- A running robot of up to 35 kg hangs from a gantry by two eye bolts, one over each shoulder. This part joins an eye bolt to the chest's top plate.
- Datum: top face of the plate, z = 0.
- Plate: M6 thread, 8.5 mm deep, through plate and boss.
- Skin: lies about 10 mm above the plate, with a Ø14 hole round the axis. It must not be touched or loaded.
- Eye bolt: M6, shank 11 mm long, with a Ø13 shoulder that has to seat on metal above the skin.
- Load: 35 kg on one eye with a jerk factor of 2, 690 N. Each eye sits 67 mm off the robot's middle and about 0.5 m above its centre of mass, so on one eye the robot tilts and the pull leans about 8 degrees from the post's axis.
- Outdoors, handled with sweaty hands and wet straps.
- 100 a year.

The eye's shoulder needs a solid seat clear of the skin, so the post is 20 mm high and stands about 10 mm proud. At Ø13 it matches the shoulder and leaves 0.5 mm all round in the skin's hole.

The lower end is an M6 stud of 8.5 mm, the full depth of the plate's thread. Its top 2 mm is relieved to 4.6 mm, so that the thread runs out before the shoulder and the post pulls down flat. That neck is the weakest section: in a straight pull, 690 N on 16.6 mm² is 42 MPa. On one eye the pull leans 8 degrees, and 96 N sideways, about 42 mm above the plate, makes 4 N m. The neck alone would see about 420 MPa and bend, so the post's shoulder must be clamped to the plate. To keep the shoulder shut all round, the clamp must outdo both the 690 N and the 4 N m, which on a Ø13 face round a Ø6 hole takes another 2 kN: 2.7 kN in all.

The upper end is tapped 13 mm deep for the 11 mm shank, so the eye seats before it bottoms. The drilled hole ends at 15 mm, which leaves 5 mm of solid metal above the stud.

Stainless 303 resists sweat and rain without a coating that straps would rub off, and it cuts freely. All but two flats lies on one axis, so the post is turned and threaded from bar, the flats are milled, and it is then passivated.

Were the post round all over, no spanner could clamp it to the plate, and unscrewing the eye could loosen it unseen. So it has two milled flats, 11 mm across, over its top 6 mm. The eye's shoulder overhangs each by 1 mm and seats on the rest. Toward the neck the skin rises, to about 15 mm above the plate beside a spanner's head, so the spanner is a slim one, at most 4 mm thick, held close under the eye. The post goes in with medium thread locker at 4 N m, which clamps it with about 3.3 kN, and is held by the flats whenever the eye is turned. That clamp puts 200 MPa on the neck, and about 275 MPa with the twist of tightening, so the bar must be cold-drawn: at this size such 303 yields at about 400 MPa, annealed bar at as little as 190.

The model, in CadQuery:

```python
"""Eye post."""

import cadquery as cq

PITCH = {2: 0.4, 2.5: 0.45, 3: 0.5, 4: 0.7, 5: 0.8, 6: 1}
TOP_Z = (305, 311)
EYE_BOLT_Z = 331
EYE_POST_D = 13
EYE_THREAD, EYE_STUD = (6, 13), (8.5, 4.6, 2)  # diameter, depth; length, root, relief
EYE_FLATS = (11, 6)  # for a slim spanner above the skin: across flats, height


def turned(profile):
    """Revolves a profile of (diameter, z) about Z."""
    points = [(d / 2, z) for d, z in profile]
    return cq.Workplane("XZ").polyline(points).close().revolve(360, (0, 0, 0), (0, 1, 0))


def tapped(work, d, depth):
    """Blind tapped hole, drilled two pitches deeper."""
    return work.hole(d - PITCH[d], depth + 2 * PITCH[d]).pushPoints([(0, 0)]).hole(d, depth)


def make_eye_post():
    """Lifts an eye bolt through the shoulder cover."""
    high, d, (stud, root, relief) = EYE_BOLT_Z - TOP_Z[1], EYE_THREAD[0], EYE_STUD
    post = turned([(0, -stud), (root, -stud), (d, (d - root) / 2 - stud), (d, -relief), (root, -relief), (root, 0), (EYE_POST_D, 0), (EYE_POST_D, high), (0, high)])
    post = tapped(post.faces(">Z").workplane(origin=(0, 0, high)), *EYE_THREAD)
    x = (EYE_FLATS[0] + EYE_POST_D) / 2
    flats = (
        cq.Workplane("XY", origin=(0, 0, high))
        .pushPoints([(x, 0), (-x, 0)])
        .rect(EYE_POST_D, EYE_POST_D)
        .extrude(-EYE_FLATS[1])
    )
    return post.cut(flats)


result = make_eye_post()
```
